This plate is the base of a round robot car. Motors lie on it and casters hang under it. Datum: plate centre, x along the axle.

- Tyres: 43 mm across, from x = ±26.1 to ±45.1, axle 5 mm above the top face. The plate must reach further out than their corners, within a 110 mm circle.
- M3 posts: (±17, ±27). They carry up to 2.6 N per pair.
- M2 motor clamp screws: (±18, ±9.5).
- 2 mm caster screws: (±8.2, ±41.5). The 15.8 mm casters at (0, ±41.5) need backing.
- Repeat the upper plate's openings: 7.5 mm at the centre; 8 x 5 at (0, ±12.5); M3 at (±8.5, ±7), (±14.5, ±18.5), (±8.5, ±27), (±26.5, ±27), (±37, ±27), (±17, ±37), (±26.5, ±37).
- Adjustable M3 places for sensors near both ends.
- At most 35 g, indoor use, 3,000 a year.

The tyres' outer corners lie 48.7 mm from the centre, so a 100 mm disc reaches further out.

Each wheel gets a notch from x = 24.5, which leaves 1.6 mm beside the tyre. The notch is 45.5 mm long. At the top face the tyre's chord is 41.8 mm, so 1.8 mm stays free at each end. The four horns at the rim are rounded to 1.5 mm.

The sheet is 2 mm aluminium 5052-H32, laser cut and tumbled. Bending through the centre hole is at most 2.6 x 27 = 70 N mm on a 41.5 mm width, or 2.5 MPa. The plate weighs 28 g; 3 mm sheet would bring 42 g, over the limit.

Holes are 3.4 mm for the posts, 3.2 mm for accessories and 2.4 mm for the small screws. Four 6 mm slots at (±8.5, ±34) let sensors shift sideways, and stay clear of the caster seats.

The part in build123d (millimetres):

```python
"""Lower deck."""

from math import hypot
from build123d import *

deck_d = 100
deck_t = 2
m3_hole = 3.2
standoff_hole = 3.4
m2_hole = 2.4
centre_hole = 7.5
standoff_at = (17, 27)  # each place stands for its mirror images too
spare_holes = [(8.5, 7), (14.5, 18.5), (8.5, 27), (26.5, 27), (37, 27), (17, 37), (26.5, 37)]
port_y, port_size, port_r = 12.5, (8, 5), 0.8  # openings for the buyer's leads
low_slot_at = (8.5, 34)
short_slot_l = 6
notch_x, notch_l, notch_r, horn_r = 24.5, 45.5, 0.5, 1.5
clamp_screw_x, clamp_pitch = 18, 19
caster_y = 41.5
caster_pitch = 16.4


def mirrored(x, y):
    """A place and its mirror images about both centre lines."""
    return sorted({(i * x, j * y) for i in (-1, 1) for j in (-1, 1)})


def deck_pattern():
    """The disc with the holes that both decks share."""
    with BuildSketch() as disc:
        Circle(deck_d / 2)
        Circle(centre_hole / 2, mode=Mode.SUBTRACT)
        with Locations(*mirrored(0, port_y)):
            RectangleRounded(*port_size, port_r, mode=Mode.SUBTRACT)
        with Locations(*mirrored(*standoff_at)):
            Circle(standoff_hole / 2, mode=Mode.SUBTRACT)
        for place in spare_holes:
            with Locations(*mirrored(*place)):
                Circle(m3_hole / 2, mode=Mode.SUBTRACT)
    return disc.sketch


with BuildPart() as deck:
    with BuildSketch() as plan:
        add(deck_pattern())
        with Locations(*mirrored(notch_x + deck_d / 2, 0)):
            RectangleRounded(deck_d, notch_l, notch_r, mode=Mode.SUBTRACT)
        horns = [v for v in plan.vertices() if abs(hypot(v.X, v.Y) - deck_d / 2) < 0.01]
        fillet(horns, horn_r)
        with Locations(*mirrored(*low_slot_at)):
            SlotOverall(short_slot_l, m3_hole, mode=Mode.SUBTRACT)
        with Locations(*mirrored(clamp_screw_x, clamp_pitch / 2), *mirrored(caster_pitch / 2, caster_y)):
            Circle(m2_hole / 2, mode=Mode.SUBTRACT)
    extrude(amount=deck_t)

result = deck.part
```
